The drone's power bay has a thin plastic hood that must keep out rain and hose water. I need the seal under its rim.

Datum is the bay's centre. The seat is level: four beams whose tops run from 170 to 200 mm from the centre, and across each corner a rubber bridge at 45°, lying 202 to 222 mm out. The hood's flat rim reaches 197 mm out on the sides and 218 mm at the corners. It begins at 183 and 205 mm. Two screw heads stand on each beam, 128 mm either side of the middle and 185 mm out; they are 9.5 mm across and 2.75 mm high. The rim is notched round them, and reaches only 215 mm there, measured at 45°.

Eight rivet nuts hold the hood, two on each beam, 70 mm either side of the middle and 191.5 mm out. Their heads are 9 mm across and stand 1 mm proud, and the rim comes down on them. So the gap to fill is 1 mm.

The hood comes off for service and the seal should stay with it. 300 a year.

The rim is thin plastic held at only eight points, so the seal must close with little force. Closed-cell foam does that and takes up no water.

The rivet nuts' heads fix the gap at 1 mm. Foam 1.5 mm thick is then squeezed by a third, however hard the screws are tightened.

It is one closed eight-sided ring, cut on a steel-rule die, so there is no joint to leak. The sides are 20 mm wide, from 180 to 200 mm out, and lie wholly on the beams. The rim presses on 14 mm of that, from 183 to 197 mm; the outer 3 mm stands free, and keeps the foam whole outside the nuts' holes. Across the corners the band is 11.5 mm wide, from 203 to 214.5 mm, and stays on the rubber bridges and 2 mm clear of the screw heads. Holes round the nut heads are there so that the foam isn't pinched on top of them. They are 11 mm, which leaves 1 mm all round, for the hood's 5 mm holes let it shift 0.5 mm on its M4 screws; holes of 9.5 mm would leave only 0.25 mm. On the inside, 3 mm of squeezed foam still runs past each nut. The ring is bonded to the hood and lifts off with it.

CAD program (CadQuery, mm):

```python
"""Hood gasket."""

import math
import cadquery as cq

ROOT2 = math.sqrt(2)
BEAM_AT = 185
BEAM_W = 30
FRAME_OUT = BEAM_AT + BEAM_W / 2
HOOD_BASE = 184
HOOD_DIAGONAL = 218
HOOD_SCREW = (70, 191.5)
SIDES = (1, -1)


def four(x, y):
    return [(i * x, j * y) for i in SIDES for j in SIDES]


RIVET_NUTS = {4: (5.9, 9, 1, 11, 4.5, 4.7), 6: (8.9, 13, 1.5, 15.5, 6.5, 7.2)}  # body, head, head's height, length, thread's length, neck
HOOD_FOAM = 1.5
HOOD_SCREWS = four(*HOOD_SCREW) + four(*HOOD_SCREW[::-1])


def octagon(edge, diagonal):
    cut = diagonal * ROOT2 - edge
    return [
        (edge, cut), (cut, edge), (-cut, edge), (-edge, cut),
        (-edge, -cut), (-cut, -edge), (cut, -edge), (edge, -cut),
    ]


gasket = (
    cq.Workplane("XY")
    .polyline(octagon(FRAME_OUT, HOOD_DIAGONAL - 3.5)).close()
    .polyline(octagon(HOOD_BASE - 4, HOOD_DIAGONAL - 15)).close()
    .extrude(HOOD_FOAM)
    .faces(">Z").workplane(origin=(0, 0, HOOD_FOAM))
    .pushPoints(HOOD_SCREWS)
    .hole(RIVET_NUTS[4][1] + 2)  # clears the nuts' heads when the hood shifts on its screws
)

result = gasket
```
